A robot arm has an assembly opening at each joint, one on top and one underneath, and each needs a lid that comes off for service. From the lid's centre the opening reaches up to 68 mm along the arm and 46 mm across. Round it the arm has a machined land, 146.3 × 108.3 mm with corners of about 30 mm radius, and M4 threads at x = ±59.5, y = ±33, 8 mm deep.

The arm swings fast among people's tools and cables, so nothing on the lid should catch, screw heads included. It gets knocks but carries no load. Indoors, dry. It should look the same on both sides of the arm. The yearly need is 2,000, two for each robot.

A shallow shell with sunk screws would be slow to mill, and 2,000 a year for several years can carry a die. I take A380, die cast with the screw holes cored.

The cap is 146 × 108 mm and 8 mm high. Its sides lean 25° and its top edge is rounded 4 mm, so a hose slides off, and the same slope lets the casting leave the die. The top is 2.5 mm thick.

Each M4 screw sits in a round well, Ø8.2 at its floor. The floor is 3.6 mm above the land, which leaves 4.4 mm for a 4 mm high head, so the heads stay below the surface. Under each well a boss stands down to the land, and the screw presses metal on metal instead of bending the shell. Wells, bosses and holes are all tapered for the die.

CAD program (build123d, mm):

```python
"""Arm cap."""

import math
from build123d import *

CAP_L, CAP_W, CAP_R, CAP_H, CAP_WALL = 146, 108, 30, 8, 2.5
UP = (Align.CENTER, Align.CENTER, Align.MIN)


def corners(x, y, z=0):
    return [Pos(a * x, b * y, z) for a, b in ((1, 1), (-1, 1), (-1, -1), (1, -1))]


def lifted(places, dz):
    return [p * Pos(0, 0, dz) for p in places]


def outline(edges, z=0):
    """The face inside edges that run counter-clockwise."""
    return Face(Wire(edges)).moved(Pos(0, 0, z))


def wrap(circles, z=0):
    """The outline of a band round circles (x, y, r), listed counter-clockwise."""
    touch = []
    for (x0, y0, r0), (x1, y1, r1) in zip(circles, [*circles[1:], circles[0]]):
        touch.append(math.atan2(y1 - y0, x1 - x0) - math.acos((r0 - r1) / math.hypot(x1 - x0, y1 - y0)))
    rim = lambda c, a: (c[0] + c[2] * math.cos(a), c[1] + c[2] * math.sin(a))
    edges = []
    for k, c in enumerate(circles):
        a, b = touch[k - 1], touch[k]
        edges.append(Edge.make_three_point_arc(rim(c, a), rim(c, a + (b - a) % math.tau / 2), rim(c, b)))
        edges.append(Edge.make_line(rim(c, b), rim(circles[(k + 1) % len(circles)], b)))
    return outline(edges, z)


def rounded(length, width, r, x=0, y=0, z=0):
    return wrap([(x + a * (length / 2 - r), y + b * (width / 2 - r), r) for a, b in ((1, 1), (-1, 1), (-1, -1), (1, -1))], z)


CAP_BOLTS = corners(59.5, 33)
CAP_SEAT = 3.6


def cap_outside():
    with BuildPart() as cap:
        extrude(rounded(CAP_L, CAP_W, CAP_R), amount=CAP_H, taper=25)
        fillet(cap.faces().sort_by(Axis.Z)[-1].edges(), 4)
        with Locations(*lifted(CAP_BOLTS, CAP_SEAT)):
            Cone(4.1, 4.5, CAP_H, align=UP, mode=Mode.SUBTRACT)
    return cap.part


def cap_inside():
    with BuildPart() as room:
        extrude(rounded(CAP_L - 7, CAP_W - 7, CAP_R - 3.5), amount=CAP_H - CAP_WALL, taper=25)
        fillet(room.faces().sort_by(Axis.Z)[-1].edges(), 1.5)
        with Locations(*CAP_BOLTS):
            Cone(6.3, 7, CAP_H, align=UP, mode=Mode.SUBTRACT)
            Cone(2.45, 2.25, CAP_SEAT, align=UP)
    return room.part


with BuildPart() as cap:
    add(cap_outside())
    add(cap_inside(), mode=Mode.SUBTRACT)

result = cap.part
```
